A limit sensor's holder has to stand 19 mm in front of a carriage, and this part bridges the distance. The holder is 60 mm wide with a back face only 5.2 mm high, and comes with two M2.5 x 16 screws, 24 mm apart, of which 4 mm stick out at the back. Directly behind, on the same horizontal line and the same centre, the carriage has two M3 threads 44 mm apart and 7 mm deep. Midway between them, 6.6 mm below their line, a stop pin sits loose in the carriage, its 10 mm head just under the surface. Nothing else holds it in, so this part must lap over the head. The load is just the holder and its board, but the position must not creep, since it sets where an axis stops. It works indoors in dry air, on 60 machines a year.

The load is tiny, and only the distance and the cover over the pin matter, so a solid bar is the cheapest stiff answer: 56 x 19 x 8 mm, milled from 6061 and anodised. Its 19 mm depth sets the holder's position directly.

Two holes at ±22 mm take M3 x 20 screws from the front. Their heads are sunk 5 mm, which leaves 14 mm of bar beneath them and puts 6 mm of thread into the carriage. Sunk heads also let the holder sit flat across them, so the mount goes on first.

Between them, at ±12 mm, are two M2.5 threads 5 mm deep for the holder's 4 mm of screw. The bar is 8 mm high because the M3 heads need 6.1 mm pockets; that leaves about 1 mm of wall above and below. Its lower edge, 4 mm below the holes' line, laps 2.4 mm over the stop pin's head and keeps the pin in.

CAD program (build123d, mm):

```python
"""Roll sensor mount. Its origin lies in the front face, which takes the holder, midway between the holes and 2.8 above their line; the carriage is at y = -19."""

from math import radians, tan
from build123d import *

PITCH = {2: 0.4, 2.5: 0.45, 3: 0.5, 4: 0.7, 5: 0.8, 6: 1.0, 8: 0.75}  # M8 is a fine thread
CLEARANCE = {2: 2.4, 2.5: 2.9, 3: 3.4, 4: 4.5, 5: 5.5, 6: 6.6}
COUNTERBORE = {2: 4.3, 2.5: 5.1, 3: 6.1, 4: 7.8, 5: 9.5, 6: 11}


def grid(us, vs):
    return [(u, v) for u in us for v in vs]


def both(half, about=0):
    return (about - half, about + half)


ROLL_MOUNT_SCREW_X, ROLL_MOUNT_T = 22, 19
HOLDER_SCREWS = grid(both(12), (-2.8,))
SIDES = {"+X": (1, 0, 0), "-X": (-1, 0, 0), "+Y": (0, 1, 0), "-Y": (0, -1, 0), "+Z": (0, 0, 1), "-Z": (0, 0, -1)}
CUT = Mode.SUBTRACT


def on(side, level, points):
    """Places on the face that looks toward side and lies at level; points give the other two coordinates."""
    k = "XYZ".index(side[1])
    return [Plane((*p[:k], level, *p[k:]), z_dir=SIDES[side]).location for p in points]


def section_plane(axis, level):
    return {"X": Plane.YZ.offset(level), "Y": Plane.XZ.offset(-level), "Z": Plane.XY.offset(level)}[axis]


def prism(axis, span, outline, mode=Mode.ADD, radius=0, bevel=0):
    """An outline extruded along an axis; a third number at a corner rounds it."""
    with BuildSketch(section_plane(axis, span[0])) as profile:
        Polygon(*[p[:2] for p in outline], align=None)
        for p in outline:
            if len(p) == 3:
                fillet(profile.vertices().sort_by_distance(p[:2])[0], p[2])
        if radius:
            fillet(profile.vertices(), radius)
        if bevel:
            chamfer(profile.vertices(), bevel)
    extrude(profile.sketch, span[1] - span[0], dir=SIDES["+" + axis], mode=mode)


def block(x, y, z, mode=Mode.ADD, along="Z", radius=0, bevel=0):
    """A block between limits; its edges along one axis may be rounded or bevelled."""
    spans = [x, y, z]
    span = spans.pop("XYZ".index(along))
    (u0, u1), (v0, v1) = spans
    prism(along, span, [(u0, v0), (u1, v0), (u1, v1), (u0, v1)], mode, radius, bevel)


def turned(outline, spots=(Location(),), mode=Mode.ADD):
    """An outline of (radius, height) revolved about the z axis of each spot."""
    with BuildPart(mode=Mode.PRIVATE) as body:
        with BuildSketch(Plane.XZ):
            Polygon(*outline, align=None)
        revolve(axis=Axis.Z)
    with Locations(*spots):
        add(body.part, mode=mode)


def drill_point(d, depth):
    return [(d / 2, -depth), (0, -depth - d / 2 / tan(radians(59)))]


def tap(spots, m, depth, through=0):
    """A tapped hole. Its core runs two pitches further, or through a wall of the thickness given."""
    core = m - PITCH[m]
    end = [(core / 2, -through), (0, -through)] if through else drill_point(core, depth + 2 * PITCH[m])
    turned([(0, 0), (m / 2, 0), (m / 2, -depth), (core / 2, -depth), *end], spots, CUT)


def counterbore(seats, m, above, below):
    """A cap screw's hole about the seat of its head."""
    head, shank = COUNTERBORE[m] / 2, CLEARANCE[m] / 2
    turned([(0, above), (head, above), (head, 0), (shank, 0), (shank, -below), (0, -below)], seats, CUT)


def roll_mount_screws(level):
    return on("+Y", level, grid(both(ROLL_MOUNT_SCREW_X), (HOLDER_SCREWS[0][1],)))


with BuildPart() as mount:
    block(both(28), (-ROLL_MOUNT_T, 0), both(4, HOLDER_SCREWS[0][1]))
    counterbore(roll_mount_screws(-5), 3, 5, ROLL_MOUNT_T)
    tap(on("+Y", 0, HOLDER_SCREWS), 2.5, 5)

result = mount.part
```
